Each lifting link of the arm ends in a cross tube that turns on a 30 mm pin between the two cheeks of a fork. Please design that tube. Measure from its middle: the fork's inner faces are at ±105 mm. Two spherical roller bearings, 62 mm outside and 20 wide, have their outer faces at ±100. Between each bearing and the fork lies a plastic thrust washer, 61.4 mm across and 4.7 thick, which the tube should centre while the pin goes in. An 80 mm square link tube is notched to an 80 mm round and welded to the middle. On one of the two links, plates with 80.4 mm holes are also welded round the tube, 40 to 50 mm from the middle. A blow on the travel stop puts up to 16 kN on one bearing. 120 a year.

The notch in the link and the holes in the plates fix the outside at 80 mm. A length of 208 mm leaves 1 mm to the fork on each side, so steel never rubs on steel.

Each end has a 61.98 mm seat, 24 mm deep. The bearing fills the inner 20 mm and the last 4 mm form a mouth that centres the thrust washer. Between the seats the bore is 56 mm, which gives each outer ring a 3 mm shoulder and leaves 12 mm of wall where the link is welded on. Round the bearings 9 mm remains. A blow of 16 kN presses the seat with 16,000 / (62 × 20) = 13 MPa.

Thick S235 tube needs little boring and welds without preheating. It is faced and rough-bored first; both seats are finished after welding, because the heat pulls them out of round and out of line.

The part in CadQuery (millimetres):

```python
"""Fork boss."""

import cadquery as cq

FORK_GAP = 210
BOSS_D = 80
BOSS_BORE = 56
BOSS_GAP = 1
FORK_SEAT, FORK_BEARING = 24, (30, 62, 20)  # 22206 in the fork, which bears the travel stop's blows
BALL_PRESS = 0.02


def seat_of(bearing):
    """The radius of a bore that grips this bearing's outer ring; a ball or spherical bearing is gripped lightly, to keep its play."""
    return (bearing[1] - BALL_PRESS) / 2


bearing = FORK_BEARING
depth = FORK_SEAT

half, seat = FORK_GAP / 2 - BOSS_GAP, seat_of(bearing)

result = (
    cq.Workplane("XY")
    .cylinder(2 * half, BOSS_D / 2)
    .faces(">Z").workplane().cboreHole(BOSS_BORE, 2 * seat, depth)
    .faces("<Z").workplane().hole(2 * seat, depth)
    .faces("<Z or >Z").edges(cq.selectors.RadiusNthSelector(1)).chamfer(1)
    .faces("<Z or >Z").edges(cq.selectors.RadiusNthSelector(0)).chamfer(0.5)
)
```
